A sensor portal stands in front of a truck's mast and is steadied by a brace to the mast at each side. Take distances back from the portal post's front face and down from the mast's top. The post is 40 mm deep, and the brace is welded to its outer face, which lies nominally 3 mm further out than the mast rail's. The rail, from 98 to 198 mm back, has two M10 threads 45 mm down, at 128 and 168 mm. Both frames are weldments, so the threads can be 4 mm off in any direction; shims fill the sideways gap, and a loose plate with 11 mm holes, 76 x 36 mm, goes under the screw heads. Someone may pull the portal sideways with 500 N, shared by two braces. Yearly need: 600.

Post and rail have parallel outer faces, and shims take up the 3 mm between them, so a plain plate does it without a bend. It is laser-cut from 6 mm S235.

Its screw holes are 18 mm, which lets an M10 screw stand 4 mm off centre every way. The loose plate bridges these wide holes, so the portal can be set where its own feet want it and then clamped, without being pulled out of true.

At the post the plate is 140 mm high, for a long weld that resists twisting. From there its lower edge rises to leave 75 mm at the far end, 193 mm back, just inside the rail's rear edge. All corners are rounded to 5 mm.

Sideways, each brace takes 250 N over the 70 mm between post and clamping plate: 17,500 N mm / 660 mm³ = 27 MPa.

CAD program (FreeCAD, mm):

```python
"""Gantry stay, the brace between portal and mast. y runs back, with the post's front face at 252; z runs up, with the mast's top at 1880."""

import FreeCAD as App
import Part
from FreeCAD import Vector

SIDES = (-1, 1)
MAST_Y = 400
MAST_TOP = 1880
RAIL_D = 100
MAST_BACK = MAST_Y + RAIL_D / 2
ARCH_T = 2
ARCH_BACK = 250
POST_D = 40
STAY_HOLE = 18
POST_Y = ARCH_BACK + ARCH_T + POST_D / 2
STAY_T, STAY_H, STAY_Z, STAY_PAD_HOLES = 6, 110, MAST_TOP - 45, [(s * 20, 0) for s in SIDES]
STAY_BOLTS = [(MAST_Y + y, STAY_Z) for y, _ in STAY_PAD_HOLES]

front = POST_Y - POST_D / 2
points = [(front, MAST_TOP), (front, MAST_TOP - STAY_H - 30), (front + POST_D, MAST_TOP - STAY_H - 30), (MAST_BACK - 5, MAST_TOP - 75), (MAST_BACK - 5, MAST_TOP)]
profile = Part.makePolygon([Vector(-STAY_T / 2, y, z) for y, z in points + points[:1]])
stay = Part.Face(profile).extrude(Vector(STAY_T, 0, 0))

# the corner edges run across the plate, centred on x = 0
corners = [e for e in stay.Edges if abs(e.CenterOfMass.x) < 0.001]
stay = stay.makeFillet(5, corners)

for y, z in STAY_BOLTS:
    stay = stay.cut(Part.makeCylinder(STAY_HOLE / 2, STAY_T + 2, Vector(-STAY_T / 2 - 1, y, z), Vector(1, 0, 0)))

result = stay
Part.show(result)
```
